Design the frame of a box terminal that pulls a copper strap up against a motor cable. An M6 × 1 screw is driven down through its top at 4 N m.

All sizes are from the cable's axis, at the screw's centre line. The strap is a trough under the cable, 9.4 mm wide, with an underside of 8.5 mm radius. From 2.8 mm in front of the screw it bends down into a lip that reaches 10.3 mm below the axis. The pressure plate under the screw is 9.2 mm wide. The screw's head comes down to 13.1 mm above the axis.

The bay narrows from 14.4 to 14.1 mm towards the rear, and has room from 6 mm in front of the screw to 6.3 mm behind it. A ledge 11 mm below the axis keeps the frame up while the terminal is open. Indoor panel; 300,000 a year.

At 4 N m the screw pulls with about 4 / (0.2 × 0.006) = 3.3 kN. A closed loop of 2 mm steel strip, 11.2 mm deep, carries this. It is 13.7 mm wide outside and 9.7 mm inside, so it clears bay, strap and plate.

The roof is lapped double, which gives the M6 thread 4 mm. Its hole is drilled after folding, so that both layers line up.

The front of the floor is cut away for the strap's lip. There the walls keep 8.4 mm of depth: 3,300 / (2 × 2 × 8.4) = 98 MPa in tension on average. The screw pulls 1.4 mm in front of their middle, a sixth of that depth, so their front edge sees twice as much, 196 MPa. The floor is a 20° vee that touches the round trough 2.9 mm either side of centre, nearer the walls than a flat floor would. Even so, bending at its corners could average 870 MPa if they took it all, and reach 1,740 MPa at the front. The steel is therefore case-hardened, and the torque needs a test. Zinc protects it, but hydrogen from the plating can crack hard steel under a standing load, so the frame must be baked straight afterwards.

CAD program (OpenSCAD, mm):

```openscad
// Cage. A folded, case-hardened frame, tapped M6 through its lapped roof; it bears 3.3 kN at 4 N m.
// The z axis is the screw's centre line; the cable's axis lies at z = 47.8, and the front at -y.

$fn = 96;

eps = 0.01;
COPPER = 2;
SADDLE_Z = 41.3;
CABLE_Z = 47.8;
CAGE_LIP = 2.8;
CAGE_T = 2;
CAGE_R = 1;
CAGE_HALF = 4.85;
CAGE_DEPTH = 11.2;
CAGE_ROOF = 55.4;
CAGE_NOTCH = 42.1;
CAGE_VEE = 20;  // degrees; the floor bears on the saddle near the walls

function heading(line, i) =
    let (d = line[i + 1] - line[i]) atan2(d[1], d[0]);

// A point at a distance to the right of a heading.
function beside(p, angle, distance) =
    p + distance * [sin(angle), -cos(angle)];

// The arc at corner i of a line that turns left, shifted to its outside.
function bend(line, i, radius, shift) =
    let (
        start = heading(line, i - 1),
        turn = (heading(line, i) - start + 360) % 360,
        tangent = line[i] - radius * tan(turn / 2) * [cos(start), sin(start)],
        centre = beside(tangent, start, -radius),
        steps = ceil($fn * turn / 360)
    )
    [for (k = [0:steps]) beside(centre, start + turn * k / steps, radius + shift)];

// One skin of the strip, from end to end.
function skin(line, radius, shift) =
    let (last = len(line) - 1)
    concat(
        [beside(line[0], heading(line, 0), shift)],
        [for (i = [1:last - 1]) each bend(line, i, radius, shift)],
        [beside(line[last], heading(line, last - 1), shift)]
    );

// The section of a bent strip, from its middle line and inner radius.
module strip(line, thickness, radius) {
    middle = radius + thickness / 2;
    outer = skin(line, middle, thickness / 2);
    inner = skin(line, middle, -thickness / 2);
    polygon(concat(outer, [for (i = [len(inner) - 1:-1:0]) inner[i]]));
}

function cage_line() =
    let (
        x = CAGE_HALF + CAGE_T / 2,
        roof = CAGE_ROOF + CAGE_T / 2,
        keel = CABLE_Z - (CABLE_Z - SADDLE_Z + COPPER + CAGE_T / 2) / cos(CAGE_VEE),
        floor_z = keel + x * tan(CAGE_VEE),
        lap = roof + CAGE_T + 0.04
    )
    [[4.1, roof], [-x, roof], [-x, floor_z], [0, keel], [x, floor_z], [x, lap], [-4.6, lap]];

module cage() {
    difference() {
        rotate([90, 0, 0])
            linear_extrude(height = CAGE_DEPTH, center = true)
                strip(cage_line(), CAGE_T, CAGE_R);

        // clears the strap's lip
        translate([-8, -CAGE_DEPTH, 30])
            cube([16, CAGE_DEPTH - CAGE_LIP, CAGE_NOTCH - 30]);

        translate([0, 0, CAGE_ROOF - eps])
            cylinder(d = 6, h = 60 - CAGE_ROOF + eps);
    }
}

cage();
```
